A relief valve for milk and sauces shuts on this ring. It lives in the underside of the steel plug, in a groove centred on a 48 mm circle: 6.2 mm wide at the mouth, 8.2 mm at the floor, 4 mm deep.

The plug comes down on a steel seat that is flat from 43 to 56 mm. Outside the groove the plug's metal lies at the groove's mouth and can touch the seat; inside the groove it lies 1 mm deeper. The spring closes the valve with 110 to 1,050 N, depending on the setting. The line pressure pushes up on the plug from inside the ring and opens the valve at 1 to 6.2 bar.

When the valve opens, 20 m³/h rushes past and must not drag the ring out. Product must not creep behind it. It meets 121 °C product and 140 °C steam, swells a little, and is replaced by hand. 1,000 a year, and spares.

The weakest spring setting decides the shape: a face as wide as the groove would spread 110 N too thin. So a narrow bead, 3 mm wide, does the sealing, on a wide foot that does the holding.

The bead stands 0.5 mm out of the groove. When the plug's metal meets the seat, the ring is squeezed by 0.5 of its 4.5 mm, or 11%, and the metal takes the rest of the load. I estimate that this needs 440 N. At lower settings the plug rests on the bead alone, and tightness there must be tested. Near the opening pressure it does so at every setting, as each bar inside the 48 mm circle takes 181 N off the seat: even with 1,050 N the metal lifts clear at about 3.4 bar. So tightness must be tested over the whole range of settings, up to just below opening.

The foot follows the dovetail and is 0.15 mm too wide on each flank, so it shuts the mouth against product and holds the ring against the flow. Its back corners are rounded by 2 mm, which leaves room to swell.

It is EPDM, for steam, compression moulded with the parting line at the foot's widest place, far from the bead.

The model, in CadQuery:

```python
"""Seat seal. A narrow bead on a foot. The foot is tight in the dovetail's mouth, so that no product gets behind it; its round corners leave room to swell."""

from math import radians, tan
import cadquery as cq

SEAL_R, SEAL_MOUTH, SEAL_DEPTH, DOVETAIL = 24, 6.2, 4, 76
SEAL_BEAD_R, SEAL_PROUD, SEAL_FOOT_R = 1.5, 0.5, 2  # the seal fills 86% of its groove; 440 N squeeze it 11%, down to the metal
SEAL_TIGHT, SEAL_ROOM = 0.15, 1  # on each flank; the face inside the seal lies deeper, so that the rubber can bulge


def dovetail(z, over=0):
    """The inner and the outer flank of the seat seal's groove at height z."""
    half = SEAL_MOUTH / 2 + over + z / tan(radians(DOVETAIL))
    return (SEAL_R - half, z), (SEAL_R + half, z)


inner, outer = dovetail(SEAL_DEPTH, SEAL_TIGHT)
foot = (
    cq.Sketch()
    .polygon([
        inner,
        outer,
        dovetail(SEAL_ROOM / 2, SEAL_TIGHT)[1],
        dovetail(SEAL_ROOM, SEAL_TIGHT)[0],
        inner,
    ])
    .vertices(">Y")
    .fillet(SEAL_FOOT_R)
    .reset()
)
bead = (
    cq.Workplane("XZ")
    .moveTo(SEAL_R, SEAL_BEAD_R - SEAL_PROUD)
    .circle(SEAL_BEAD_R)
    .revolve(360, (0, 0, 0), (0, 1, 0))
)
seal = (
    cq.Workplane("XZ")
    .placeSketch(foot)
    .revolve(360, (0, 0, 0), (0, 1, 0))
    .union(bead)
)
# the two circles where the bead meets the foot
seal = (
    seal.edges("%CIRCLE")
    .edges(cq.selectors.BoxSelector((-1, -1, SEAL_ROOM / 2 + 0.01), (1, 1, SEAL_ROOM - 0.01)))
    .fillet(0.5)
)

result = seal
```
